This plate surrounds a cylinder rod and locks it against being pushed in. A spring tips it, and the load then tightens its grip. Heights are from the rod's axis.

- Rod: 11.94 mm, hardened, with grease giving a friction of 0.1. Static load 643 N.
- Fulcrum: a 4 mm hardened pin, 16 mm long, lies across behind the plate at height 19.
- Spring: 8 mm outside, at height 13.5, presses on the front face with 56 to 67 N.
- Release: a flat plate in front swings square until it stands 5.5 mm ahead of the pin's front line. It must carry this plate square too, and the rod must then run free.
- Room: a slot 20.6 mm wide, from height -11.5 to 30.5. Below height 10 the wall is 3.3 mm behind the pin's front line.
- 2000 a year.

Self-locking needs a bearing length below 2 x friction x arm, here 2 x 0.1 x 19 = 3.8 mm. I make the land 2.8 mm long, which locks from about 0.08 at its ground edges, and open the bore with 30 degree cones on either side.

The plate is 5.5 mm thick, so it lies square between pin and front plate. Square, its 12 mm bore clears the rod by 0.06 mm on the diameter. The land is also ground to the rod's size at 3 degrees, so that two crescents grip instead of two points.

The top reaches height 23, past the pin. The front plate presses there, 3.5 mm beyond the fulcrum, and swings the foot forward. A 0.5 mm chamfer eases that contact edge. The spring sits in a 9 mm pocket, 4 mm deep, with a rounded floor edge.

The blank is laser-cut 42CrMo4, then milled, hardened and ground, because the contact pressure is far beyond soft steel.

CAD program (FreeCAD, mm):

```python
"""Rear brake plate 32."""

from math import radians, tan

import FreeCAD as App
import Part
from FreeCAD import Vector

LEAD = 0.5  # lead-in of seats and spigots
RUN_PLAY = 0.06  # off a shaft that slides in a bush
REAR_TILT = 3  # locking angle of the brake plate; it has room for 1.3 more
FOOT_CORNER = 3
BORE_CONE = 30  # leads the rod into a plate, and backs the edges of its land
SPRING_PLAY = 1
SEAT_R = 0.5

rod = 12
plate_w, foot, toe = 20, 11, 22.5
rear_t, rear_land = 5.5, 2.8
brake_spring_d, spring_y, seat_floor = 8, 13.5, 1.5
rod_d = rod - RUN_PLAY
top = toe + LEAD


def section(points):
    """Half of a round piece, from (diameter, z) corners, to be revolved about Z."""
    corners = [Vector(d / 2, 0, z) for d, z in points]
    return Part.Face(Part.makePolygon(corners + corners[:1]))


def plate_outline():
    w = plate_w / 2
    side = [(w - FOOT_CORNER, -foot), (w, FOOT_CORNER - foot), (w, top)]
    return side + [(-x, y) for x, y in reversed(side)]


def make_brake_plate():
    """+Z faces the other plate. Square to the rod its bore runs free; tilted, two crescents of it bear on the rod"""
    half, land = rear_t / 2, rear_land / 2
    mouth = rod + 2 * (half - land) * tan(radians(BORE_CONE))

    corners = [Vector(x, y, -half) for x, y in plate_outline()]
    plate = Part.Face(Part.makePolygon(corners + corners[:1])).extrude(Vector(0, 0, rear_t))

    seat_z = seat_floor - half
    seat = Part.makeCylinder((brake_spring_d + SPRING_PLAY) / 2, rear_t - seat_floor, Vector(0, spring_y, seat_z))
    seat = seat.makeFillet(SEAT_R, [e for e in seat.Edges if e.BoundBox.ZMax < seat_z + 0.01])
    plate = plate.cut(seat)

    bore = section([(0, -half), (mouth, -half), (rod, -land), (rod, land), (mouth, half), (0, half)])
    plate = plate.cut(bore.revolve(Vector(0, 0, 0), Vector(0, 0, 1), 360))

    tilted_rod = Part.makeCylinder(rod_d / 2, 2 * rear_t, Vector(0, 0, -rear_t))
    tilted_rod.rotate(Vector(0, 0, 0), Vector(1, 0, 0), -REAR_TILT)
    return plate.cut(tilted_rod)


def make_rear_plate():
    plate = make_brake_plate()
    toe_edges = [
        e for e in plate.Edges
        if abs(e.CenterOfMass.y - top) < 0.01 and abs(e.CenterOfMass.z - rear_t / 2) < 0.01
    ]
    return plate.makeChamfer(LEAD, toe_edges)  # the toe, on which the front plate bears


result = make_rear_plate()
Part.show(result)
```
